Between the factory and the customer's bench, a motor's ground shaft end has to be kept from knocks and has to keep its film of oil. The shaft is 14 mm across and stands 26 mm out from a 15 mm step; a key 5 mm wide, standing 2 mm proud, runs from 3 to 23 mm behind the tip, and a rubber band is wound round the outside once this part is on. It must come off by hand without tools, is thrown away afterwards, and 20,000 are used a year.

Soft LDPE cannot mark a ground shaft, stretches a little to grip it and is cheap enough to throw away. The wall is 0.9 mm, and grows to about 1.0 mm toward the end of the nose.

The bore narrows by half a degree toward the nose. At the shaft's tip it is 0.2 mm smaller than the shaft, so the cap slides on easily and grips only over the last part. A channel for the key, 5.8 mm wide at the mouth, narrows with the same draft. Its room on each side of the key and above it is 0.4 mm at the mouth and 0.2 mm at the key's front end, and it runs just past that end.

The closed nose continues 15.5 mm beyond the tip as a hollow, tapering end, so a blow from the front dents plastic before it meets steel. At the mouth a flat tab, 12 mm wide, reaches 18 mm from the axis and gives the fingers something to pull. The mould parts at the mouth.

The model, in build123d:

```python
"""Shipping cap."""

import functools
import math
from build123d import *

pilot_h = 3
shaft_d, shaft_out = 13.995, 30
shoulder_at = -pilot_h - 1
key_w = 5
key_depth = 3
key_from_tip = 3
cap_mouth_at, cap_l, cap_wall, cap_tip_d, cap_draft, cap_grip = shoulder_at, 41.5, 0.9, 10.5, 0.5, 0.1
tab_reach, tab_w, tab_turn = 18, 12, 48


def tan(angle):
    return math.tan(math.radians(angle))


def turned(*profile, mode=Mode.ADD):
    """Revolves a profile of (radius, z) about Z, in the part that is being built."""
    with BuildSketch(Plane.XZ, mode=Mode.PRIVATE) as section:
        Polygon(*profile, align=None)
    return revolve(section.sketch, Axis.Z, mode=mode)


cap_grip_l = shaft_out + cap_mouth_at
cap_bore_r = shaft_d / 2 - cap_grip + cap_grip_l * tan(cap_draft)
cap_key_reach = shaft_d / 2 + key_w - key_depth + 0.4


def cap_form(wall):
    """The cap's outside, or with wall = 0 its inside; the mouth lies at z = 0 and the nose toward -Z."""
    r = cap_bore_r + wall
    with BuildPart() as form:
        turned((0, 0), (r, 0), (r - cap_grip_l * tan(cap_draft), -cap_grip_l), (r - cap_grip_l * tan(cap_draft) - 0.02, -cap_grip_l - 1),
               (cap_tip_d / 2 - cap_wall + wall, cap_wall - wall - cap_l), (0, cap_wall - wall - cap_l))
        fillet(form.edges().filter_by(GeomType.CIRCLE).sort_by(Axis.Z)[0], 1 + wall)
        with BuildSketch():  # a channel over the key
            Rectangle(cap_key_reach + wall, key_w + 0.8 + 2 * wall, align=(Align.MIN, Align.CENTER))
        extrude(amount=key_from_tip - cap_grip_l - 0.5 - wall, taper=cap_draft)
    return form.part


@functools.cache
def make_shipping_cap():
    with BuildPart() as cap:
        add(cap_form(cap_wall))
        with BuildSketch():
            with PolarLocations(tab_reach / 2 + 1, 1, tab_turn):
                SlotOverall(tab_reach - 2, tab_w)
        extrude(amount=-cap_wall)
        add(cap_form(0), mode=Mode.SUBTRACT)
    return cap.part


result = make_shipping_cap()
```
